A robot's forearm hangs from a crossed-roller bearing in the nose of an aluminium upper arm, and this part holds the bearing's outer ring up from below and carries the lip seal under it. With the arm's underside as z = 0, the arm has a recess 120 mm across and 8.15 mm deep; the outer ring is 80 mm outside and 65 mm inside with its lower face at z = 8, the seal measures 60 x 72 x 6 mm on a turning hub, and the forearm passes 2 mm below z = 0, or 1 mm within a 68 mm circle. Forearm and load pull down with about 360 N and tip the joint with about 100 N m, dust and resin drips reach it, and the yearly need is 200.

The outer ring stands 0.15 mm proud of the recess's floor. A plate 8 mm thick, screwed against it, therefore clamps the ring before it touches the arm, and its underside lies flush at z = 0.

It is turned from C45 tube, since steel bends a third as far as aluminium at this thickness. The outside is 112 mm, which leaves 4 mm all round in the recess.

The seal sits in a 72 mm bore, 6 mm deep. Above it a 2 mm ledge narrows to 69 mm. That supports the seal, bears on the outer ring and still clears the turning inner ring.

Eight M5 screws stand on a 98 mm circle, outside the bearing. The worst one carries 360/8 + 4 x 100 / (8 x 0.098) = 555 N. Their heads are countersunk because the forearm passes only 2 mm below them.

The part in CadQuery (millimetres):

```python
"""Elbow plate."""

import cadquery as cq

CLEAR = {3: 3.4, 4: 4.5, 5: 5.5, 6: 6.6, 8: 9, 10: 11, 12: 13.5, 16: 17.5}
LEAD = 0.5
ELBOW_PLATE_D, ELBOW_PLATE_T, ELBOW_PLATE_CIRCLE = 112, 8, 98
ELBOW_SEAL = (60, 72, 6)

_, seal, deep = ELBOW_SEAL
t = ELBOW_PLATE_T
m = 5

plate = (
    cq.Workplane("XZ")
    .polyline([
        (seal / 2, LEAD),
        (seal / 2 + LEAD, 0),
        (ELBOW_PLATE_D / 2 - LEAD, 0),
        (ELBOW_PLATE_D / 2, LEAD),
        (ELBOW_PLATE_D / 2, t - LEAD),
        (ELBOW_PLATE_D / 2 - LEAD, t),
        (69 / 2, t),
        (69 / 2, deep),
        (seal / 2, deep),
    ])
    .close()
    .revolve(360, (0, 0, 0), (0, 1, 0))
)

underside = cq.Plane(origin=(0, 0, 0), xDir=(1, 0, 0), normal=(0, 0, -1))
plate = (
    plate.copyWorkplane(cq.Workplane(underside))
    .polarArray(ELBOW_PLATE_CIRCLE / 2, 0, 360, 8)
    .cskHole(CLEAR[m], 2 * 1.12 * m, 90)
)

result = plate
```
